Hold a guide roller under the top plate of a conveyor carriage. The roller turns on a 608 bearing, 8 mm bore and 7 mm wide, whose inner ring is about 12.5 mm across. From below, the stack is bearing 7 mm, spacer bush 5.5 mm, plate 5 mm, all with 8 mm holes, then an M8 flange lock nut 9.4 mm high.

The roller presses sideways with 75 N in normal running and up to 700 N in a jam. Once the carriage is on its track the pin's lower end can't be reached, so it must be held from above while the nut is turned. There are 128 of these a year, in a dry hall with damp wiping.

The stack is 17.5 mm and the nut ends at 26.9 mm, so the pin is 30.5 mm long above its head. The last 3.6 mm stands clear of the nut and has a driver slot, 1.5 mm wide and 2.5 deep, that holds the pin from above.

The head is 11.5 mm across. It clamps the bearing's inner ring only, and can't rub on the outer one. At 3 mm high it takes little room under the roller.

The shank is 7.98 mm for a sliding fit in the bearing. The thread starts 14.5 mm up, inside the plate, so bearing and bush sit on plain shank. In a jam, 700 N acts 9 mm below the plate. Even without help from the clamped bush that is 6,300 Nmm on 50 mm³, or 126 MPa, which 303 stands. Turned from bar, with the slot milled.

CAD program (build123d, mm):

```python
"""Guide pin."""

from build123d import *

JOURNAL_D, SHOULDER_D = 7.98, 11.5
PIN_L = 30.5
PIN_HEAD_H = 3
DRIVER_SLOT_W, DRIVER_SLOT_H = 1.5, 2.5  # a driver holds the pin from above, against its nut
STANDING = (Align.CENTER, Align.CENTER, Align.MIN)
HANGING = (Align.CENTER, Align.CENTER, Align.MAX)

with BuildPart() as part:
    Cylinder(JOURNAL_D / 2, PIN_L, align=STANDING)
    chamfer(part.edges().sort_by(Axis.Z)[-1], 0.8)
    Cylinder(SHOULDER_D / 2, PIN_HEAD_H, align=HANGING)
    with Locations((0, 0, PIN_L)):
        Box(SHOULDER_D, DRIVER_SLOT_W, DRIVER_SLOT_H, align=HANGING, mode=Mode.SUBTRACT)

result = part.part
```
